Four upright rods keep a robot's pallet lift from tipping. Each slides in a part like this, which stands on the lift's base and also limits the travel. Volume: 1,200 a year.

Datum: the base's top, on the rod's axis.

- Base: 48 mm bore, four M6 threads on a 62 mm circle.
- Rod: 30 mm, in two bushes of 34 mm outside diameter and 30 mm length.
- Raised, the rod ends at +7 with a 38 x 6 mm washer under it. The washer must hit a stop after 2 mm more.
- The rod's upper flange has its underside at +177 when raised. It comes down 60 mm and must hit a stop 2 mm later.
- Bushes press sideways with 3.1 kN each, in opposite directions.
- A deck with a 53 mm hole lies at +108.

The stops fix both ends of the guide bore: the upper end at +115, where the flange lands, and a shoulder at +9, where the washer lands. Placing the bushes 1 mm inside these ends puts their middles 74 mm apart, nearly the widest that the height allows, which keeps the side forces down.

Below the shoulder the bore widens to 41 mm to let the washer in. Outside, 48 mm passes the deck's hole and leaves a 7 mm wall. Just above the foot the sleeve carries about 230 N m, or 28 MPa, so aluminium 6061-T6 is ample and turns quickly.

A 76 mm flange, 10 mm thick, spreads that moment over four M6 screws, and a 6 mm spigot centres it in the base. The surface is anodised.

CAD program (CadQuery, mm):

```python
"""Guide sleeve. Heights count from the ground: the base's top, the brief's datum, lies at z = 100."""

import math
import cadquery as cq

FLOOR_Z, FLOOR_T = 20, 6
FLOOR_TOP = FLOOR_Z + FLOOR_T
TUBE_H = 40
TUBE_TOP = FLOOR_TOP + TUBE_H
STROKE = 60
OVERRUN = 2
PLATE_Z = 297
ROD_L = 190
FLANGE_D = 76
FLANGE_T = 10
FLANGE_NOSE = 10
FLANGE_PCD = 62
FIT = 0.04  # play of a spigot, taken off the shaft
LIFT_PAD_T = 10
BASE_Z = TUBE_TOP + LIFT_PAD_T
BASE_T = 24
BASE_TOP = BASE_Z + BASE_T
SLEEVE_D = 48
SLEEVE_SPIGOT = 6
SLEEVE_WELL = 41
BUSH_D = 34
ROD_LOW = PLATE_Z - ROD_L
SLEEVE_TOP = PLATE_Z - FLANGE_T - FLANGE_NOSE - STROKE - OVERRUN
CLEAR = {3: 3.4, 4: 4.5, 5: 5.5, 6: 6.6, 8: 9, 10: 11}
LEAD_IN = 0.5


def polar(diameter, angles):
    return [(diameter / 2 * math.cos(math.radians(a)), diameter / 2 * math.sin(math.radians(a))) for a in angles]


SLEEVE_HOLES = polar(FLANGE_PCD, range(45, 360, 90))


def turned(*corners):
    """A body of revolution about z. Corners: (diameter, z), or (diameter, z, chamfer)."""
    points = [cq.Vector(c[0] / 2, c[1]) for c in corners]
    outline = []
    for k, (corner, point) in enumerate(zip(corners, points)):
        beside = (points[k - 1], points[(k + 1) % len(points)])
        outline += [point + (p - point).normalized() * corner[2] for p in beside] if len(corner) > 2 else [point]
    return cq.Workplane("XZ").polyline(outline).close().revolve(360, (0, 0, 0), (0, 1, 0))


low, flange, stop = BASE_TOP - SLEEVE_SPIGOT, BASE_TOP + FLANGE_T, ROD_LOW + OVERRUN
sleeve = (
    turned((SLEEVE_WELL, low, LEAD_IN), (SLEEVE_D - FIT, low, LEAD_IN), (SLEEVE_D - FIT, BASE_TOP), (FLANGE_D, BASE_TOP, LEAD_IN), (FLANGE_D, flange, LEAD_IN), (SLEEVE_D, flange),
           (SLEEVE_D, SLEEVE_TOP, 1), (BUSH_D, SLEEVE_TOP, LEAD_IN), (BUSH_D, stop, 0.3), (SLEEVE_WELL, stop))
    .copyWorkplane(cq.Workplane("XY", origin=(0, 0, flange)))
    .pushPoints(SLEEVE_HOLES)
    .hole(CLEAR[6], FLANGE_T)
)

result = sleeve
```
